- Job: the lower housing of a toy robot's drive, and the pivot on which the upper body turns endlessly on the pelvis.
- Datum: waist axis, at the pelvis's top face.
- Pelvis: two halves close round the pivot with a 16.2 bore. Their rim is 1.5 thick, and ribs in the rear half reach down to −3.1. Lower down, at −10, a shelf closes round the pivot's foot with a 16.0 hole. The body must not lift off.
- Inside turns a hub, 12.4 across at −12.4 and 12.0 at +2.5, with a wider wheel below −12.4.
- Gears 15.7 across, from +2.6 up, on this axis and on a 2 mm pin 10 behind it.
- Lid: meets at +9.8; 2.4 holes with 3.9 sockets, 11.9 to each side.
- Motor: its can, 20 by 15, stands in the lid, 10 in front of the axis. The lid is open below it. The pinion's nose comes down to +10.1, with up to 0.6 of gate stub under it.
- Torso ribs, 14.9 to 16.1 out, have slots 6.1 by 2.1 under +9.85.
- A sprung catch in front, at −6.5, must stop the chest at 172 degrees a second and hold 0.12 N m.
- Two mould slides at most. 100,000 a year.

One ABS moulding serves as gear case and waist bearing, so gears and pivot share an axis without any adjusting.

The journal is 16 across and runs greased in the 16.2 bore. Its foot narrows to 15.8 where it runs in the shelf's 16.0 hole. A collar 18.8 across and 1.3 thick lies under the pelvis's ribs and keeps the body down. The groove above it, 3.3 high, cannot be drawn along the axis. It takes the two slides, and its root has a 0.4 radius.

The hub runs in a bore with the same taper and 0.08 play on the radius, so the draft costs no clearance.

Two round chambers of radius 8.15, with 1.4 walls, hold the gears. The pin stands in a 1.6 deep hole. Lugs 6 by 2 reach 16.6 out into the torso's slots and carry the turning force.

For the catch there is one tooth on the journal, 0.7 high. Its face is square but for 1 degree of draft, because a slope would let the swinging chest ride over. At 0.12 N m it takes 0.12 / 0.0083 = 14 N.

The part in CadQuery (millimetres):

```python
"""Gearbox tray. It stands on the pelvis, and its journal is the waist's pivot. The gears are stacked into it from above.
z counts from the floor under the robot, so the pelvis's top face is at z = 107. The front is -y."""

import math
import cadquery as cq

DRAFT = 1.0
BOSS_DRAFT = 0.7
CONE = 1.5
SHUT_DRAFT = 3
CORNER_R, ROOT_R = 0.7, 0.4  # inside corners between walls, and at the roots of ribs, bosses and journals
PILOT_D = 1.7
PILOT_BOSS_D = 4.4
PILOT_DEPTH = 5.6
SPIGOT_D = 3.8
SPIGOT = 1.0
SHAFT_D = 2.0
WAIST_Z = 107
MODULE = 0.5
PINION_TEETH = 10
WHEEL_TEETH = 30
GEAR_CENTRES = MODULE * (PINION_TEETH + WHEEL_TEETH) / 2
OUTPUT_Z = 109.6
TRAY_FLOOR = OUTPUT_Z - 0.1
CROWN_Z = (93.2, 94.6)
MOTOR_SIZE = (20, 15, 25)
GEARBOX_WALL = 1.4
GEARBOX_RIM = 116.8
GEAR_ROOM_R = 8.15
GEARBOX_SCREWS = [(-11.9, 0), (11.9, 0)]
GEARBOX_LUG = (16.6, 6, 2)
LAY_PIN = (107.9, 16)  # its foot and length
WAIST_D = 16
WAIST_COLLAR = (18.8, 102.4, 103.7)
HUB_D = 12.4
WAIST_LIFT = 0.7
WAIST_PAWL_Z = 100.5
PAWL_NOSE = (1.8, 1)
WAIST_FLANK = 90 - DRAFT


def pin(at, d, root, tip, draft=BOSS_DRAFT):
    """A round boss or core pin of diameter d at its tip."""
    length = abs(tip - root)
    root_r = d / 2 + length * math.tan(math.radians(draft))
    return cq.Workplane(obj=cq.Solid.makeCone(root_r, d / 2, length, cq.Vector(*at, root), cq.Vector(0, 0, tip - root)))


def turned(at, profile):
    """A body of revolution about z from (radius, height) points."""
    return cq.Workplane("YZ", origin=(*at, 0)).polyline(profile).close().revolve(360, (0, 0), (0, 1))


def hub_radius(z):
    """Crown wheel, dog and output gear run in one drafted bore of the tray."""
    return HUB_D / 2 - (z - CROWN_Z[1]) * math.tan(math.radians(BOSS_DRAFT))


def ratchet_tooth(radius, lift, flank, ramp, root, tip):
    """A tooth beside -y, toward -x: a face that fits the pawl's nose, and behind it a ramp of so many degrees. radius holds at the tip end."""
    foot = (PAWL_NOSE[1] / 2 + 0.2) / radius
    crest = foot + lift / math.tan(math.radians(flank)) / radius
    ramp = math.radians(ramp)

    def outline(plane, r):
        polar = ((foot, r - 0.1), (crest, r + lift), (crest + ramp / 2, r + 0.55 * lift), (crest + ramp, r - 0.1), (crest + ramp / 2, 0.7 * r))
        a, b, c, d, inside = ((-length * math.sin(angle), -length * math.cos(angle)) for angle, length in polar)
        return plane.moveTo(*a).lineTo(*b).threePointArc(c, d).threePointArc(inside, a).close()

    base = outline(cq.Workplane("XY", origin=(0, 0, root)), radius + abs(tip - root) * math.tan(math.radians(DRAFT)))
    return outline(base.workplane(offset=tip - root), radius).loft(ruled=True)


def lobes(radius, root, tip):
    """The chambers round the waist shaft and the lay pin; the radius holds at the tip."""
    return [pin((0, y), 2 * radius, root, tip) for y in (0, GEAR_CENTRES)]


def motor_seat(grow, root, tip):
    """The can's outline, round with two flats, grown by so much at the tip."""
    width, flats, _ = MOTOR_SIZE
    spread = 2 * abs(tip - root) * math.tan(math.radians(BOSS_DRAFT))
    between_flats = (
        cq.Workplane("XY", origin=(0, -GEAR_CENTRES, tip))
        .rect(2 * width, flats + 2 * grow)
        .workplane(offset=root - tip)
        .rect(2 * width + spread, flats + 2 * grow + spread)
        .loft(ruled=True)
    )
    return pin((0, -GEAR_CENTRES), width + 2 * grow, root, tip).intersect(between_flats)


def waist_groove(reach=24):
    """The room between the journal's collar and the tray's floor, in which the pelvis's top lies."""
    rise = (reach - WAIST_D / 2) * math.tan(math.radians(CONE))
    ring = turned((0, 0), [(WAIST_D / 2, WAIST_COLLAR[2]), (reach, WAIST_COLLAR[2] - rise), (reach, WAIST_Z + rise), (WAIST_D / 2, WAIST_Z)])
    return ring.edges(cq.selectors.RadiusNthSelector(0)).fillet(ROOT_R)


wall, foot = GEARBOX_WALL, CROWN_Z[1] + 0.1
(collar_d, collar, _), (reach, width, thick) = WAIST_COLLAR, GEARBOX_LUG

journal = turned((0, 0), [
    (0, foot),
    (WAIST_D / 2 - 0.4, foot),
    (WAIST_D / 2 - 0.12, foot + 0.3),
    (WAIST_D / 2, collar),
    (collar_d / 2 - 0.1, collar),
    (collar_d / 2 + 0.1, WAIST_Z),
    (0, WAIST_Z),
])
journal = journal.edges(cq.selectors.RadiusNthSelector(2)).fillet(CORNER_R)  # the journal's root under the collar

waist, lay = lobes(GEAR_ROOM_R + wall, GEARBOX_RIM, WAIST_Z - 1)
tray = (
    waist.union(lay)
    .union(journal)
    .cut(waist_groove())
    .union(ratchet_tooth(WAIST_D / 2 - 0.06, WAIST_LIFT, WAIST_FLANK, 60, collar, WAIST_PAWL_Z - 1.6))  # the chest faces forward on this tooth
    .union(motor_seat(wall + 0.3, GEARBOX_RIM, GEARBOX_RIM - wall))
)


def under_motor_plate(edge):
    p = edge.positionAt(0.5)
    return abs(p.z - (GEARBOX_RIM - wall)) < 0.01 and math.hypot(p.x, p.y) < GEAR_ROOM_R + wall + 0.2


tray = tray.edges().filter(under_motor_plate).fillet(CORNER_R)  # under the motor's plate

# lugs, screw bosses and spigots
lug = cq.Workplane("XY", origin=(0, 0, GEARBOX_RIM - thick)).rect(2 * reach, width).extrude(thick)
boss_length = PILOT_DEPTH + 1
boss_root_d = PILOT_BOSS_D + 2 * boss_length * math.tan(math.radians(BOSS_DRAFT))
screw_span = GEARBOX_SCREWS[1][0] - GEARBOX_SCREWS[0][0]
bosses = (
    cq.Workplane("XY", origin=(0, 0, GEARBOX_RIM - boss_length))
    .slot2D(screw_span + PILOT_BOSS_D, PILOT_BOSS_D)
    .workplane(offset=boss_length)
    .slot2D(screw_span + boss_root_d, boss_root_d)
    .loft(ruled=True)
)
spigots = (
    cq.Workplane("XY", origin=(0, 0, GEARBOX_RIM))
    .pushPoints(GEARBOX_SCREWS)
    .circle(SPIGOT_D / 2)
    .extrude(SPIGOT)
    .faces(">Z")
    .edges()
    .chamfer(0.3)
)
tray = tray.union(lug).union(bosses).union(spigots)

# The output gear runs close over the floor of the first chamber, and leaves its corner no room for a radius.
waist_room, lay_room = lobes(GEAR_ROOM_R, GEARBOX_RIM, TRAY_FLOOR)
tray = tray.cut(waist_room).cut(lay_room.faces("<Z").edges().fillet(CORNER_R))
tray = tray.cut(pin((0, -GEAR_CENTRES), 2, GEARBOX_RIM, GEARBOX_RIM - 0.4, SHUT_DRAFT))  # room for the stub of the motor pinion's gate

tray_bore = pin((0, 0), 2 * (hub_radius(TRAY_FLOOR) + 0.08), CROWN_Z[1], TRAY_FLOOR)
lay_r = (SHAFT_D + 0.02) / 2
lay_bore = turned((0, GEAR_CENTRES), [  # with a lead-in for the gears' pin
    (0, TRAY_FLOOR),
    (lay_r + 0.2, TRAY_FLOOR),
    (lay_r, TRAY_FLOOR - 0.3),
    (lay_r, LAY_PIN[0]),
    (0, LAY_PIN[0]),
])
tray = tray.cut(tray_bore).cut(lay_bore)
for at in GEARBOX_SCREWS:  # the holes in which the screws cut their thread
    tray = tray.cut(pin(at, PILOT_D, GEARBOX_RIM + 1.2, GEARBOX_RIM - (PILOT_DEPTH - 0.4)))

result = tray
```
